The rear wheels of a small coding robot hang under one steered member, 20,000 of which are needed yearly. From the steering axis, with y backward and z = 0 at its underside, a horn below it has a 7.6 mm boss that rises on the axis to z = 4.5 and takes M2 screws at x = ±7. Two brackets below take M2 screws at x = ±20, y = 19 and 37. They hold the wheel axles at y = 28, z = -5, whose 5 mm heads end at x = ±11.6; a child presses the wheels on towards them. The tyres' middles are at x = ±37.9 and their inner sides at ±28.9. A fixed foot above, at y = 17.5, has its sole at z = 2.8 and stops upward movement. A hand on the robot makes each wheel push up with 6.4 N. A spare brick servo's two rear studs, 4.8 mm across and 8 mm apart, come at y = 47.8, with its 16 x 24 mm body centred on y = 31.8. Its lugs, 16 mm wide and 9.6 mm high, reach from y = 11.8 to 51.8, and the front one has two such studs at y = 15.8.

I make it a 2.5 mm ABS plate, 49 mm wide at the brackets, so 4.4 mm stays free beside each tyre. Its top then lies 0.3 mm under the fixed foot. A neck leads forward to the horn's screws.

The spare servo's body needs a 16.4 x 24.4 mm window, and its front studs need two sockets just before that, which leaves an unbroken strip only 9.3 mm wide in front of them. Each wheel's 6.4 N acts 36.4 mm out from the sockets' inner edges: 233 N mm, or 24 MPa in the bare strip. A rib under it, 1.8 mm wide and 4 mm deep, lowers that to about 14 MPa in bending, to which some twist is added. The window's front corners are rounded to 0.8 mm.

In the brief's place the spare servo can't be seated under the robot: from above, its 9.6 mm high front lug comes where the fixed foot leaves 0.3 mm, and from below it meets the rib. So I set its whole seat 10 mm further back, and its y figures in the brief all grow by that much. The window is centred on y = 41.8, and the tail ends at y = 63. The front lug then starts at y = 21.8, behind the foot, and two sockets at y = 25.8 and two at y = 57.8 let the servo sit flat.

Two anvils hang behind the axle heads, about 0.3 mm away at axle height. They take the push when a wheel is pressed on.

CAD program (FreeCAD, mm):

```python
"""Axle plate. The steering axis is its origin; the tail has a spare seat for a brick servo."""

import math
import FreeCAD as App
import Part
from FreeCAD import Vector

TRAIL = 28  # steering axis to rear axle
SCREW_HOLE = 2.2
PLATE, PLATE_EDGE, DRAFT = 2.5, 0.35, 1
PLAY = 0.1
AXLE_PLATE_W, AXLE_PLATE_L = 49, 28
TAIL_W, TAIL_Y, WINDOW_Y, VENT = 26, 35, 13.8, (11.5, 9)  # measured back from the rear axle; the spare servo's front lug stays behind the fixed foot
WINDOW_R = 0.8  # the window's front corners
BEAM_Y, BEAM_L, BEAM_TIP_L, BEAM_T, BEAM_H = 18.2, 31, 16, 1.8, 4  # a rib under the axle plate, below the fixed foot, carries the wheels' load past the spare seat
NECK_W, HEAD_W, HEAD_Y = 14, 30, (-6.5, 3.5)
GRID = 8
STUD_D = 4.8
SERVO_BODY_L = 24
SERVO_W = 16
STUD_SOCKET = STUD_D + 2 * PLAY
SERVO_WINDOW = (SERVO_BODY_L + 0.4, SERVO_W + 0.4)
HORN_D = 7.6
HORN_SCREW_X = 7
BRACKET_X, BRACKET_PITCH = 20, 18
BRACKET_W = 11.4
BLOCK_COLLAR = 1.2
BLOCK_END = BRACKET_W / 2 + PLAY + BLOCK_COLLAR  # from the bracket's middle
STUB_HEAD_H = 1.2
STUB_PLAY = 0.2
STUB_X = BRACKET_X - BLOCK_END - STUB_PLAY
ANVIL_T, ANVIL_W, ANVIL_H = 2.4, 12, 6.5  # the stop behind each stub axle's head


def outline(corners, z=0):
    """A closed outline through corners (x, y, radius)."""
    points = [Vector(x, y, z) for x, y, _ in corners]
    bends = []
    for i, (_, _, radius) in enumerate(corners):
        corner = points[i]
        to_last = (points[i - 1] - corner).normalize()
        to_next = (points[(i + 1) % len(points)] - corner).normalize()
        half_angle = to_last.getAngle(to_next) / 2
        reach = radius / math.tan(half_angle)
        middle = corner + (to_last + to_next).normalize() * (radius / math.sin(half_angle) - radius)
        bends.append((corner + to_last * reach, middle, corner + to_next * reach))
    edges = []
    for i, (start, middle, end) in enumerate(bends):
        edges.append(Part.LineSegment(bends[i - 1][2], start).toShape())
        if corners[i][2]:
            edges.append(Part.Arc(start, middle, end).toShape())
    return Part.Wire(edges)


def rectangle(x, y, length, width, radius=0, z=0):
    """The outline of a rectangle centred on (x, y)."""
    a, b = length / 2, width / 2
    return outline([(x + a, y - b, radius), (x + a, y + b, radius), (x - a, y + b, radius), (x - a, y - b, radius)], z)


def both_sides(half):
    """The corners of the +x half, followed by their mirror image."""
    return half + [(-x, y, radius) for x, y, radius in reversed(half)]


def rim_edges(part):
    """The edges of a plate's two faces."""
    faces = sorted(part.Faces, key=lambda face: face.CenterOfMass.z)
    return faces[0].Edges + faces[-1].Edges


front, back = TRAIL - AXLE_PLATE_L / 2, TRAIL + AXLE_PLATE_L / 2
half = [(HEAD_W / 2, HEAD_Y[0], 2), (HEAD_W / 2, HEAD_Y[1], 2), (NECK_W / 2, HEAD_Y[1], 2), (NECK_W / 2, front, 3), (AXLE_PLATE_W / 2, front, 3),
        (AXLE_PLATE_W / 2, back, 3), (TAIL_W / 2, back, 5), (TAIL_W / 2, TRAIL + TAIL_Y, 4)]
plate = Part.Face(outline(both_sides(half))).extrude(Vector(0, 0, PLATE))

window_y = TRAIL + WINDOW_Y
window = both_sides([(SERVO_WINDOW[1] / 2, window_y - SERVO_WINDOW[0] / 2, WINDOW_R), (SERVO_WINDOW[1] / 2, window_y + SERVO_WINDOW[0] / 2, 0)])
openings = [outline(window)]
for x in (-GRID / 2, GRID / 2):  # for the studs of both lugs
    for y in (window_y - 2 * GRID, window_y + 2 * GRID):
        openings.append(rectangle(x, y, STUD_SOCKET, STUD_SOCKET, 0.9))
cutters = [Part.Face(wire).extrude(Vector(0, 0, PLATE)) for wire in openings]
cutters.append(Part.makeCylinder(HORN_D / 2 + PLAY, PLATE))
plate = plate.cut(cutters)
plate = plate.makeFillet(PLATE_EDGE, rim_edges(plate))

screws = [(x, TRAIL + y) for x in (-BRACKET_X, BRACKET_X) for y in (-BRACKET_PITCH / 2, BRACKET_PITCH / 2)]
screws += [(-HORN_SCREW_X, 0), (HORN_SCREW_X, 0), (VENT[0], TRAIL + VENT[1])]
plate = plate.cut([Part.makeCylinder(SCREW_HOLE / 2, PLATE + 2, Vector(x, y, -1)) for x, y in screws])

ribs = []
anvil_x = STUB_X - STUB_HEAD_H - STUB_PLAY - ANVIL_T / 2
inset = ANVIL_H * math.tan(math.radians(DRAFT))
for x in (-anvil_x, anvil_x):  # they back the stub axles when a wheel is pressed on
    root = rectangle(x, TRAIL, ANVIL_T, ANVIL_W, 0.6)
    tip = rectangle(x, TRAIL, ANVIL_T - 2 * inset, ANVIL_W - 2 * inset, 0.6 - inset, -ANVIL_H)
    ribs.append(Part.makeLoft([root, tip], True, True))

sections = []
for depth, length in ((0, BEAM_L), (BEAM_H, BEAM_TIP_L)):
    sections.append(rectangle(0, BEAM_Y, length, BEAM_T - 2 * depth * math.tan(math.radians(DRAFT)), z=-depth))
ribs.append(Part.makeLoft(sections, True))  # the beam; its ends run out into the plate

result = plate.fuse(ribs).removeSplitter()
Part.show(result)
```
